We need the metal core of a diaphragm's centre joint, two per pump, 12,000 a year. It screws into the pump's rod and pulls with up to 2.8 kN at every stroke.

Datum: the diaphragm's outer face, on the axis. Inward from it come the diaphragm, with a 9.2 mm hole; a 1.5 mm steel plate with a 6.5 mm hole; and the rod's end, tapped 1/4-20 for 15.5 mm. The diaphragm is 2.5 mm thick with a 3.2 mm sealing bead round the hole. That bead wants 20 to 30% squeeze, whatever the fitter's hand.

Outward, a polypropylene cover will be moulded over the head. It is 38 mm across and 5.5 mm thick at its rim, with a 19 mm hexagon rising to 12.5 mm. Tightening torque, 4.5 N m, comes through that cover. Keep the plastic's bearing stress under 6 MPa.

The squeeze must not depend on feel, so the stud has a shoulder. It is 9.2 mm across and stops 2.3 mm inside the datum, hard on the steel plate. The bead is then squeezed by 28%.

Stainless 17-4 PH bar, bought in condition H1150, is turned, threaded, knurled and parted off in one set-up. The 30 mm flange, 3 mm thick, gives the plastic 640 mm² to bear on: 2,800 / 640 = 4.4 MPa. Its knurled rim takes the torque. A 14 mm boss reaches up into the hexagon.

Below the shoulder, a plain 6.35 mm pilot centres the steel plate. A 4.7 mm relief ends the thread cleanly and is the weakest section, with 2,800 / 17.3 = 160 MPa. Tightening, at a thread factor of 0.2, puts in about 3.5 kN, or 205 MPa, with the twist on top. That pull exceeds the working pull, so the joint stays shut, but the torque should not be exceeded. About half the torque twists the relief: 16 × 2,250 / (π × 4.7³) = 110 MPa of shear, which makes 280 MPa combined. Annealed 303 yields at about 240 MPa, so a stud of that bar would stretch at the relief when it is tightened. Hence the 17-4 PH: in condition H1150 it yields above 700 MPa, 2.5 times the combined stress. It is dearer than 303 and slower to cut. The tip stops 2.5 mm short of the tapped depth.

The part in CadQuery (millimetres):

```python
"""Stud, of 17-4 PH stainless in condition H1150: annealed 303 would yield at the relief."""

import cadquery as cq

UNC_1_4 = (6.35, 1.27)
PINCH = 2.3
STUD_FLANGE = 30
STUD_BOSS = 14
STUD_STEPS = (2, 5, 9.5)
STUD_SHOULDER = 9.2
STUD_L = 14.5
STUD_PILOT, RELIEF_D, RELIEF_W = 1.2, 4.7, 2

(low, high, top), r, shoulder, relief, tip = STUD_STEPS, UNC_1_4[0] / 2, STUD_SHOULDER / 2, -PINCH - STUD_PILOT, -PINCH - STUD_L

result = (
    cq.Workplane("XZ")
    .moveTo(0, top)
    .lineTo(STUD_BOSS / 2, top)
    .lineTo(STUD_BOSS / 2, high)
    .lineTo(STUD_FLANGE / 2, high)
    .lineTo(STUD_FLANGE / 2, low)
    .lineTo(shoulder + 0.5, low)
    .tangentArcPoint((-0.5, -0.5), relative=True)
    .lineTo(shoulder, -PINCH)
    .lineTo(r, -PINCH)
    .lineTo(r, relief)
    .lineTo(RELIEF_D / 2, relief)
    .lineTo(RELIEF_D / 2, relief - RELIEF_W)
    .lineTo(r, relief - RELIEF_W)
    .lineTo(r, tip + 0.8)
    .lineTo(r - 0.8, tip)
    .lineTo(0, tip)
    .close()
    .revolve(360, (0, 0, 0), (0, 1, 0))
)
```
